A limp forearm, up to 90 mm across, is laid from above into a powered arm support; this part is its elbow end. Take the forearm's axis as z, with x outward and y down. The elbow drive's drum turns about x and offers a flat face at x = 80, with two 4 mm dowels on a 38 mm circle, straight above and below its axis and standing 6 mm proud, and four M4 threads on the same circle, 30° to either side of each dowel. On the drum's axis an M3 screw holds a clip for the forearm's cable to this part, on the side away from the drum. A plate under the forearm bolts to a face at y = 62 with four M5 screws, at x = ±27 and z = ±8.5. Three ball studs, M4, stand toward the hand on a 54 mm radius, at 80° outward and at 45° and 80° inward from straight down. The drive's peak is 36 Nm. Four a year, two for each side.

The arm comes in from above, so this is an arch, open at the top, with an inner radius of 48 mm. It is milled from a 6061 block, 30 mm wide.

On the outside the arch grows into a pad for the drum. The drum's screws need heads close to the joint, so a window from x = 59 to 73 leaves a 7 mm wall for them to clamp. Holes of 7.5 and 8 mm in line with the screws let screw and key in from across the arch. The cable clip sits in the window too, and its M3 thread goes through the same 7 mm wall. The two dowels take the torque: 36 Nm over 38 mm is 950 N each, or 40 MPa on the metal round them.

Below, a flat at y = 62 is tapped M5, 10 mm deep. Rows 17 mm apart turn 36 Nm into about 1.1 kN on each of two screws.

The ball studs' M4 threads are cut in both end faces, so the same part, turned over, fits the other arm.

The model, in build123d:

```python
"""Elbow arch."""

from math import atan2, cos, degrees, pi, radians, sin, sqrt
from types import SimpleNamespace as Sizes
from build123d import *

X, Y, Z = Vector(1, 0, 0), Vector(0, 1, 0), Vector(0, 0, 1)
PITCH = {2.5: 0.45, 3: 0.5, 4: 0.7, 5: 0.8, 6: 1, 8: 1.25, 10: 1.5}
CLEAR = {2.5: 2.9, 3: 3.4, 4: 4.5, 5: 5.5, 6: 6.6, 8: 9, 10: 11}
FOREARM_INSET = 80
LEG = Sizes(
    name="Leg", radius=40, stroke=105, rope=3, ropes=(-1.6, 1.6), plane=19, idler_r=25,
    main=(49, 59), guide=(-29, -25), drum=(14, 48.5), drum_d=83, hub=None, barrel=(9, 18), lead_off=(-45, 5), bend=15, neck=7, slit=3.2,
    pin=20, pin_bore=11, pin_head=(34, 2.5), pin_end=8, bearing=(20, 42, 15), race=((38, 3), (33, 15)), inner_face=28, bearing_at=(15, 33.5), seats=(30, 33.5), spacer=26, lock_nut=(32, 6),
    hub_screw=6, hub_tap=15.5, hub_circle=31, hub_index=(45, 90), hub_holes=(0, 90, 180, 270), hub_dowels=(), dowel=(6, 16),
    screw=16, lead=5, bore=7, journal=12, nut_at=136, nut=28, nut_gap=4, overrun=3.5, collar=(34, 3), nose=26, nut_bearing=(30, 47, 18),
    housing=54, wall=4, foot=(14, 8), mount=5, mount_length=20, mount_y=20, mount_z=(6, -7), dowel_y=8, lid=5, lid_screw=4, lid_pitch=43,
    motor=(44, 76), encoder=(36, 12), shaft=6, pilot=(20, 2), motor_x=-2, centres=55.1, motor_screw=4, motor_pitch=34,
    tooth=3, teeth=(50, 20), belt=9, belt_back=1.2, wheel_hub=40, recess=29, coupling=(25, 32), grip=10, spigot=12, yoke=10, yoke_web=3, yoke_boss=20, roller=(10, 4), stud=5,
    idler_w=10, axle=(12, 18), needle=16, fork=(20, 18), fork_end=12, tie=8, tie_nut=(6.5, 8), tie_length=35, take_up=6,
    post=Sizes(thick=8, y=(-8, 13), top=8, finger=14, heel=(13, 16, 7), dowel=4.5, screw=8, screw_length=16),
    sleeve=9.1, plug=10, plug_pitch=0.75, stop_pin=(8, 16), stop_r=28.5, stop_arc=180,
    lead_window=(72, -15, 26, 20), rated=40, peak=80, speed=242, amps=4.6, wire="AWG18", bus_wire="AWG18", contact=7, clip=5.2,
)
ARM = Sizes(
    name="Arm", radius=30, stroke=68, rope=2, ropes=(-1.1, 1.1), plane=15, idler_r=17,
    main=(36, 44), guide=(-14.5, -11.5), drum=(0, 35.5), drum_d=62, hub=(48, 11), barrel=(7, 11), lead_off=(-48, 15), bend=10, neck=5.5, slit=3.4,
    pin=15, pin_bore=9, pin_head=(24, 2), pin_end=0.5, bearing=(15, 28, 7), race=((24, 0.3), (21, 7)), inner_face=21, bearing_at=(6, 28.5), seats=(13, 28.5), spacer=20, lock_nut=(25, 5),
    hub_screw=4, hub_tap=12.5, hub_circle=19, hub_index=(0, 60), hub_holes=(60, 120, 240, 300), hub_dowels=(30, 150, 210, 330), dowel=(4, 12),
    screw=10, lead=2, bore=4.6, journal=8, nut_at=88, nut=19, nut_gap=3, overrun=2.5, collar=(23, 2), nose=17, nut_bearing=(20, 32, 14),
    housing=38, wall=3, foot=(10, 7), mount=4, mount_length=14, mount_y=14, mount_z=(4.5, -5), dowel_y=5.5, lid=3, lid_screw=3, lid_pitch=30,
    motor=(30, 60), encoder=(26, 11), shaft=4, pilot=(12, 1.5), motor_x=4, centres=36.6, motor_screw=3, motor_pitch=23,
    tooth=2, teeth=(48, 16), belt=6, belt_back=0.7, wheel_hub=26, recess=22, coupling=(20, 25), grip=8, spigot=10, yoke=7, yoke_web=2, yoke_boss=15, roller=(7, 3), stud=3,
    idler_w=8, axle=(8, 13), needle=12, fork=(14, 13), fork_end=8, tie=5, tie_nut=(4, 5.1), tie_length=25, take_up=5,
    post=Sizes(thick=6, y=(-4.5, 9.5), top=4.5, finger=10, heel=(10, 10, 5), dowel=3.5, screw=5, screw_length=12),
    sleeve=6.1, plug=7, plug_pitch=0.5, stop_pin=(6, 12), stop_r=21, stop_arc=165,
    lead_window=(39, -12, 20, 18), rated=27, peak=36, speed=148, amps=1.8, wire="AWG20", bus_wire="AWG22", contact=4, clip=4,
)
IDLER_TILT = 30  # degrees; a size of the drive, which doesn't shape this part
SEAT = 0.02
for k in (LEG, ARM):
    k.back_plane = k.plane + k.idler_r
    k.rim_at = k.hub[1] if k.hub else k.drum[0]
    k.stop_depth = k.stop_pin[1] - (k.main[1] - k.main[0])
    k.dowel_hole = k.dowel[0] + SEAT / 2
    k.groove, k.ridge = 4 * k.ropes[1], 0.3 * k.rope
    k.lid_at = k.nut_at + k.collar[1] + k.nut_bearing[2]
    k.housing_at = k.lid_at - k.nut_bearing[2] - k.wall
    k.belt_at = k.lid + 2.5
    k.wheels = [round(n * k.tooth / pi - k.tooth / 4, 2) for n in k.teeth]
    k.coupling_at = k.nut_at + k.nut + k.nut_gap
    k.yoke_at = k.coupling_at + k.coupling[1] + k.yoke_web - k.yoke / 2
    k.screw_length = k.stroke + k.nut + k.nut_gap
    k.nose_length = k.nut_at + k.nut - k.lid_at
    k.passage = k.barrel[0] + 0.5
    k.idler_d = 2 * k.idler_r + k.rope
    k.idler_x = k.plane + k.idler_r * sin(radians(IDLER_TILT))
    k.idler_y = -k.radius + k.idler_r * cos(radians(IDLER_TILT))
    k.fork_reach = k.idler_d / 2 + 1.5 + k.fork_end
    k.post_reach = k.fork_reach + k.take_up
    k.post.screw_at = (k.post.thick + k.post.heel[0] / 2, k.post.y[0] + k.post.heel[1] / 2)
    k.motor_y = -k.radius + sqrt(k.centres ** 2 - (k.plane - k.motor_x) ** 2)
    k.belt_angle = degrees(atan2(-(k.motor_y + k.radius), k.motor_x - k.plane))
CLAMP = Sizes(width=8, wall=1, reach=4.5, screw=3, screw_length=5)
ELBOW_ARCH = Sizes(r=(48, 62), width=30, end=98, flat=35, pad=28, window=(59, 73, 47), dowels=(90, 270), screws=[(x, z) for x in (-27, 27) for z in (-8.5, 8.5)])
ROD = Sizes(angles=(80, -45, -80), circle=54, d=5, ball=6, stand=9, socket=(9, 20), seat=8)


def polar(r, angle):
    return r * cos(radians(angle)), r * sin(radians(angle))


def on_arch(r, angle):
    """A place on a forearm arch; the angle counts from its underside toward the outside."""
    return polar(r, 90 - angle)


def drill(places, along, d, depth):
    if places:
        add([Solid.make_cylinder(d / 2, depth, Plane(at, z_dir=along)) for at in places], mode=Mode.SUBTRACT)


def tap(places, along, d, depth):
    """Blind threads, with the tap drill's hole beyond them."""
    drill(places, along, d, depth)
    drill(places, along, d - PITCH[d], depth + 2 * PITCH[d])


def outline(points, radius=0):
    """A face through corner points, rounded by radius; a point's third number is a radius of its own."""
    with BuildSketch(mode=Mode.PRIVATE) as sketch:
        corners = [p[:2] for p in points]
        turn = sum(a[0] * b[1] - a[1] * b[0] for a, b in zip(corners, corners[1:] + corners[:1]))
        Polygon(*(corners if turn > 0 else corners[::-1]), align=None)
        for p in points:
            if r := p[2] if len(p) > 2 else radius:
                fillet(sketch.vertices().sort_by_distance((p[0], p[1], 0))[0], r)
    return sketch.sketch


def rectangle(u, v, length, width, radius):
    return outline([(u - length / 2, v - width / 2), (u + length / 2, v - width / 2), (u + length / 2, v + width / 2), (u - length / 2, v + width / 2)], radius)


def sector(radii, start, end):
    """A piece of a ring between two angles on a forearm arch."""
    with BuildSketch(mode=Mode.PRIVATE) as sketch:
        with BuildLine():
            for r in radii:
                CenterArc((0, 0), r, 90 - end, end - start)
            for a in (start, end):
                Line(on_arch(radii[0], a), on_arch(radii[1], a))
        make_face()
    return sketch.sketch


def hub_places(k, z, angles=None):
    return [(*polar(k.hub_circle, a), z) for a in angles or k.hub_holes]


a, half = ELBOW_ARCH, ELBOW_ARCH.width / 2
holes = [(FOREARM_INSET, y, -along) for along, y, _ in hub_places(ARM, 0)]
lines = [(0, 0, 0), *((0, y, z) for _, y, z in holes)]
with BuildPart() as p:
    with BuildSketch() as face:
        add(sector(a.r, -a.end, 90))
        add(outline([(a.r[0], -a.pad, 5), (FOREARM_INSET, -a.pad), (FOREARM_INSET, a.pad), (60, a.pad, 6), (a.flat + 6, a.r[1], 14), (-a.flat, a.r[1], 6), (-45, 40), (0, 20), (a.r[0], 0)]))
        Circle(a.r[0], mode=Mode.SUBTRACT)
        add(rectangle(sum(a.window[:2]) / 2, 0, a.window[1] - a.window[0], a.window[2], 3.2), mode=Mode.SUBTRACT)
    extrude(amount=half, both=True)
    drill(holes, -X, CLEAR[ARM.hub_screw], 10)
    drill([(FOREARM_INSET, y, -along) for along, y, _ in hub_places(ARM, 0, a.dowels)], -X, ARM.dowel_hole, 10)
    drill(lines, X, 7.5, a.window[0] + 1)  # the screws go in through these
    drill(lines, -X, 8, a.r[1])  # and drill and key through these
    drill([(FOREARM_INSET, 0, 0)], -X, CLAMP.screw, 10)
    for s in (-1, 1):
        tap([(*on_arch(ROD.circle, angle), s * half) for angle in ROD.angles], -s * Z, 4, 8)
    tap([(x, a.r[1], z) for x, z in a.screws], -Y, 5, 10)

result = p.part
```
